A robot joint's brake works by lifting a round steel block into the arms of a star on the motor shaft. Your part steadies that block.

Datum: the motor's rear face at the solenoid's axis, x outward from the shaft, y along the star's motion, z up. The solenoid is 13 mm across and stands 5.5 mm high. The block, 7.94 mm across and 4.5 mm high, has its lower end at z 6 when down and z 8.5 when up. A 2.94 mm rod goes up through it, to z 24 when down. The star runs at z 11 to 13 and reaches out to x -2. It pushes the block with 80 N along y, either way, and 50 N outward, and must not cock it.

M2.5 threads lie at y ±9. A circuit board, with a hole for the rod, covers everything at z 20, and a nut turns inward of x -6.5. Dry, up to 80 °C; 6,000 a year.

The push comes at z 12, above most of the block, so the block needs support on both sides of the star. An 8 mm bore holds its lower 2 mm when it is up, and a 3 mm hole in the roof, from z 13.5 to 16, holds the rod.

Between them a slot 3 mm high lets the star through with 0.5 mm above and below. It is cut in from the shaft's side as far as x -1.6, so the outer half of the bore still backs the block there.

The body is 24 mm long in the direction of the push and 11 mm wide, which keeps it clear of the nut. Tipping along y puts 80 × 12 / 21 = 46 N on the far screw; tipping outward puts 50 × 12 / 5.5 = 109 N on the two together. Both heads are sunk onto seats at z 8.5.

It is milled in two set-ups from 42CrMo4 flat bar supplied at about 30 HRC, so no later hardening can warp the bores.

The part in build123d (millimetres):

```python
"""Brake guide. The star's arms pass through its slot. The raised block bears below the slot and its plunger above, so that the blow can't cock it."""

import math
from build123d import *

CLEARANCE = {2.5: 2.9, 3: 3.4, 4: 4.5, 6: 6.6, 8: 9}
HEAD = {2.5: 4.5, 3: 5.5, 4: 7, 6: 10, 8: 13}
SOLENOID_D = 13
SOLENOID_TOP = 5.5
PLUNGER = 3
BLOCK_D = 8
GUIDE_LENGTH = 24
GUIDE_WIDTH = 11
GUIDE_H = 16
GUIDE_CORNER = 3
GUIDE_BOLTS = 18
GUIDE_GRIP = 8.5
STAR_AT = 11
STAR = 2
STAR_ROOM = 0.5
SLOT_FLOOR = 1.6


def sin(angle):
    return math.sin(math.radians(angle))


def cos(angle):
    return math.cos(math.radians(angle))


DOWN = (Align.CENTER, Align.CENTER, Align.MAX)
OVER = Rot(180, 0, 0)


def polar(radius, angle, z=0):
    return Pos(radius * cos(angle), radius * sin(angle), z)


def bolt_circle(d, count, z, start=0, way=Location()):
    return [polar(d / 2, start + 360 * k / count, z) * way for k in range(count)]


def holes(places, d, depth):
    with Locations(*places):
        Cylinder(d / 2, depth, align=DOWN, mode=Mode.SUBTRACT)


def counterbore(screw):
    return HEAD[screw] + (0.3 if screw < 4 else 0.5)


def sunk_holes(seats, screw, grip, head_room):
    """Clearance holes under the seats of screw heads, and counterbores above them."""
    holes(seats, CLEARANCE[screw], grip)
    holes([seat * OVER for seat in seats], counterbore(screw), head_room)


def guide_screws(z, at=Location()):
    return [at * seat for seat in bolt_circle(GUIDE_BOLTS, 2, z, 90)]


with BuildPart() as guide:
    with BuildSketch():
        RectangleRounded(GUIDE_WIDTH, GUIDE_LENGTH, GUIDE_CORNER)
    extrude(amount=GUIDE_H)
    holes([OVER], SOLENOID_D, SOLENOID_TOP)
    holes([OVER], BLOCK_D, STAR_AT + STAR + STAR_ROOM)
    holes([OVER], PLUNGER, GUIDE_H)
    with Locations((-SLOT_FLOOR, 0, STAR_AT + STAR / 2)):
        Box(GUIDE_WIDTH, GUIDE_LENGTH, STAR + 2 * STAR_ROOM, align=(Align.MAX, Align.CENTER, Align.CENTER), mode=Mode.SUBTRACT)
    sunk_holes(guide_screws(GUIDE_GRIP), 2.5, GUIDE_GRIP, GUIDE_H)

result = guide.part
```
